- Holds six reticles in a closed pod by pressing rubber strips on their front edges, with about 1 N each.
- Datum: its own back face (y = 0) and foot (z = 0), hanging at rest.
- Hangs on two parallel links, 35 mm wide with 8 mm round ends, by 4 mm pins at y = 3.5, z = 19.1 and 124.6. The pins turn in the retainer.
- The pod's door lifts its foot by 9.5 mm, and the links then carry it 7.3 mm forward. It falls back by its weight, against the lower link's stand, whose face is at y = 0 from z = 14 to 37.5.
- Once lifted, it faces reticle edges from z = 21 to 123. At rest these edges are at y = 17.6 to 18, and the strips must stay clear of them.
- Strips: foot 3.4 mm wide and 2 mm deep, standing 3.5 mm proud.
- A pane stands at y = −10.
- Clean; static dissipative. 100 a year.

I make it a ladder: two rails carry the strips, two rungs join them, and the open ends form forks for the links. It is milled from dissipative polypropylene plate, which is light and runs dry on steel pins.

The rails are 52 mm apart over all, with a gap of 36 mm for the links. They are 9 mm thick. With 3.5 mm of strip in front, at least 5.1 mm stays free to the reticles at rest. Each rail has a groove 3 mm wide and 2 mm deep, a squeeze fit for the strip's foot, from z = 13 to 130, past the outermost reticles. The pin holes are 4.1 mm and leave about 1.4 mm under the groove.

The feet are thinned to 4 mm by a 30° bevel in front, which steers them past a reticle's edge, and rounded behind where they slide on the door. The upper rung ends at 118.5 mm, so that the fork's 1.6 mm inside corners stop at 120.1 mm, under the upper link's end at 120.6 mm. With a rung up to 120 mm, the corners would rise beside that end: the link has 0.5 mm of play on each side, and its edges would meet the corners after about 0.13 mm.

CAD program (FreeCAD, mm):

```python
"""Retainer. A ladder with its back on y = 0, and a link in the fork at each end. The door lifts its feet, and the links carry its cushions in against the masks."""

import math
import FreeCAD as App
import Part
from FreeCAD import Vector

RETAINER_W, RETAINER_GAP, RETAINER_T = 52, 36, 9
RETAINER_Y, RETAINER_Z, RETAINER_H = -84, 6.5, 132  # its back face and its foot at rest, from the middle and the underside of the pod's shell; its height
RUNG_ZS, RUNG_H, RUNG_R = (64, 111.5), 7, 5.5  # the upper rung is low enough to keep the fork's corners under the link's end
SOLE_T, SOLE_R, SOLE_BEVEL = 4, 2, 30  # the bevel steers the foot past a mask's edge
CUSHION_X, CUSHION_W, CUSHION_DEEP, CUSHION_Z, CUSHION_L = 21, 3, 2, 71.5, 113  # the groove in each rail; the cushion's middle and length
SWING_L = 17
SWING_Y, SWING_DY, SWING_ZS = -89.5, 9, (40, 145.5)  # the links' fixed pins, also measured in the shell, and their reach at rest
SWING_DZ = -math.sqrt(SWING_L**2 - SWING_DY**2)
HINGE_D = 4
RETAINER_PINS = [(SWING_Y + SWING_DY - RETAINER_Y, z + SWING_DZ - RETAINER_Z) for z in SWING_ZS]
SMALL_R = 1.6
RUN = 0.05


def window(z, height, radius):
    """An opening between the rails, from z up, with rounded corners."""
    box = Part.makeBox(RETAINER_GAP, RETAINER_T, height, Vector(-RETAINER_GAP / 2, 0, z))
    return box.makeFillet(radius, [e for e in box.Edges if e.BoundBox.YLength > RETAINER_T / 2])


def groove(x):
    """A cushion's groove, with round ends."""
    r = CUSHION_W / 2
    y = RETAINER_T - CUSHION_DEEP
    half = CUSHION_L / 2 + CUSHION_DEEP
    z0, z1 = CUSHION_Z - half, CUSHION_Z + half
    a, b = Vector(x - r, y, z0 + r), Vector(x + r, y, z0 + r)
    c, d = Vector(x + r, y, z1 - r), Vector(x - r, y, z1 - r)
    outline = Part.Wire([
        Part.Arc(a, Vector(x, y, z0), b).toShape(),
        Part.LineSegment(b, c).toShape(),
        Part.Arc(c, Vector(x, y, z1), d).toShape(),
        Part.LineSegment(d, a).toShape(),
    ])
    return Part.Face(outline).extrude(Vector(0, CUSHION_DEEP, 0))


bevel = (RETAINER_T - SOLE_T) / math.tan(math.radians(SOLE_BEVEL))
low, high = RUNG_ZS

# side profile, with the heel's round drawn in
x0 = -RETAINER_W / 2
heel = SOLE_R * (1 - math.sqrt(0.5))
points = [
    Vector(x0, SOLE_R, 0),
    Vector(x0, SOLE_T, 0),
    Vector(x0, RETAINER_T, bevel),
    Vector(x0, RETAINER_T, RETAINER_H),
    Vector(x0, 0, RETAINER_H),
    Vector(x0, 0, SOLE_R),
]
edges = [Part.LineSegment(p, q).toShape() for p, q in zip(points, points[1:])]
edges.append(Part.Arc(points[-1], Vector(x0, heel, heel), points[0]).toShape())
retainer = Part.Face(Part.Wire(edges)).extrude(Vector(RETAINER_W, 0, 0))

cuts = [
    Part.makeCylinder(HINGE_D / 2 + RUN, RETAINER_W, Vector(x0, y, z), Vector(1, 0, 0))
    for y, z in RETAINER_PINS
]
cuts.append(window(low + RUNG_H, high - low - RUNG_H, RUNG_R))
cuts.append(window(low - RETAINER_H, RETAINER_H, RUNG_R))
cuts.append(window(high + RUNG_H, RETAINER_H, SMALL_R))
cuts += [groove(x) for x in (-CUSHION_X, CUSHION_X)]
for tool in cuts:
    retainer = retainer.cut(tool)

result = retainer.removeSplitter()
Part.show(result)
```
